- Job: the gripping surface on the broad front finger of a robot's hand, which holds things of up to 0.5 kg by friction.
- Finger: a flat, painted plastic face. Heights are from the finger's lower pivot pin. The face ends at −46 in a rounded tip. Its half widths are 23 at −39, 30 at −31, 33.5 at −20 and 32.5 at −9.
- Links swing close to the face above −4.5, and nothing may stand there.
- The finger's four pivot lugs stand 1.2 mm proud of the face, and reach down to −7.
- When the hand shuts, the opposite finger's surface meets this one 2 mm in front of the plastic face.
- Grip force: about 30 N.
- Dry indoor use. The pad wears and will be replaced.
- 200 a year.

Holding 0.5 kg between two faces at 30 N needs a friction coefficient of only 4.9 / (2 × 30) = 0.08. Rubber gives many times that, and it yields round edges.

The gap to the closing plane fixes the thickness at 2 mm, so plain sheet will do. I cut it by laser, which needs no tool and makes a replacement cheap. It is bonded on.

The outline follows the finger about 1 to 1.5 mm inside its sides, so that the rubber's edge doesn't overhang and peel. It is 64 mm wide and runs down to −45.7, almost to the tip, so small things can be picked up with the very end.

The top is a straight edge at −8.7, which stays 4 mm below the swinging links and 1.7 mm below the lugs. The area is about 1,970 mm², so 30 N presses with only 0.015 MPa.

CAD program (build123d, mm):

```python
"""Finger pad. It follows the finger's outline."""

import math
from build123d import *

STAY = (22, -100)
FINGER = 44
FINGER_SHUT = -23
PADDLE_ROWS = [(-46, 2.5, 6), (-44, 4, 14), (-39, 6.5, 22.5), (-31, 10, 29.5), (-20, 14, 33), (-9, 18, 32), (-3, 19.5, 29.5), (1, 19.5, 26)]
PAD = 2
PAD_TOP = -7
Y = Vector(0, 1, 0)


def sin(degrees):
    return math.sin(math.radians(degrees))


def at_y(y):
    """A sketch plane with x across and z up."""
    return Plane.XZ.offset(-y)


def pad_face():
    """From the finger's lower pivot pin to the face of the pad, which meets the other one when shut."""
    return -STAY[0] - FINGER * sin(FINGER_SHUT)


rows = PADDLE_ROWS

side = [(half - 1, z + 0.3) for z, _, half in rows[2:] if z < PAD_TOP]
with BuildPart() as pad:
    with BuildSketch(at_y(pad_face())):
        with BuildLine():
            rim = Spline(*reversed(side), (0, rows[0][0] + 0.3), *((-x, z) for x, z in side))
            Line(rim @ 1, rim @ 0)
        make_face()
    extrude(amount=PAD, dir=Y)

result = pad.part
```
